Inside the robot's head, something has to hold the printed nylon shell down on the neck. The shell's floor is 7 mm thick and lies on a metal flange 72 mm across. Four M5 cap screws on a 60 mm circle, at front, back and both sides, go down through the floor into that flange.

Visitors push the head. 100 N at the crown, 275 mm above the flange, makes 28 Nm, or at most 460 N at one screw. The nylon mustn't creep away under the screw heads.

Three cables, two of 4 mm and one of 3 mm, come up the centre, through a 30.6 mm hole in the floor, and mustn't chafe. A radio receiver, 34 x 26 mm, needs a seat centred 66 mm behind the neck's axis. On the floor a 4.9 mm peg stands on the screws' circle, midway between the back screw and the one on the robot's left, to show which way round the part goes. One a year.

Under a bare M5 cap head, 460 N would press on about 33 mm² of nylon, or 14 MPa, and the screw would slowly work loose. A plate under all four heads spreads that. I make it a disc of 84 mm, 6 mm larger all round than the flange below, in 3 mm aluminium 5052.

A tongue 40 mm wide reaches back to 84 mm from the axis and gives the receiver a flat seat to be glued to. Disc and tongue are one flat laser blank, with no bends and no paint.

The middle has a 14 mm hole for a split grommet, which grips the three cables and keeps them off the edge. Round it are five 5.5 mm holes on the 60 mm circle: four for the screws and one, at 45 degrees, that drops over the peg. Unless the plate is turned over, the tongue can then only point backward.

The part in FreeCAD (millimetres):

```python
"""Head plate."""

import math

import FreeCAD as App
import Part
from FreeCAD import Vector

PLATE = 3
HEAVY = 4
CLEAR = {3: 3.4, 4: 4.5, 5: 5.5, 6: 6.6}  # ISO 273 medium
STOP_SCREW_ANGLE = 45
SPINDLE_PCD = 60
HEAD_PLATE_D, HEAD_PLATE_TAIL = 84, (40, 84)
NECK_GROMMET = 14


def circle_of(d, count=4, start=0):
    angles = [math.radians(start + k * 360 / count) for k in range(count)]
    return [Vector(d / 2 * math.cos(a), d / 2 * math.sin(a), 0) for a in angles]


STOP_SPOT = circle_of(SPINDLE_PCD, start=STOP_SCREW_ANGLE)[0]


def holes(places, d, depth=2 * HEAVY + 2):
    """Round holes through the sheet at these places."""
    return [Part.makeCylinder(d / 2, depth, p - Vector(0, 0, depth / 2)) for p in places]


def block(wide, deep, z0, z1, radius, at=Vector()):
    """An upright box with rounded corners."""
    box = Part.makeBox(wide, deep, z1 - z0, at + Vector(-wide / 2, -deep / 2, z0))
    upright = [e for e in box.Edges if e.BoundBox.XLength < 0.01 and e.BoundBox.YLength < 0.01]
    return box.makeFillet(radius, upright)


plate = Part.makeCylinder(HEAD_PLATE_D / 2, PLATE)
tail = block(*HEAD_PLATE_TAIL, 0, PLATE, 5, at=Vector(0, HEAD_PLATE_TAIL[1] / 2, 0))
plate = plate.fuse(tail).removeSplitter()
plate = plate.cut(
    holes([Vector()], NECK_GROMMET)
    + holes([*circle_of(SPINDLE_PCD), STOP_SPOT], CLEAR[5])
)

result = plate
Part.show(result)
```
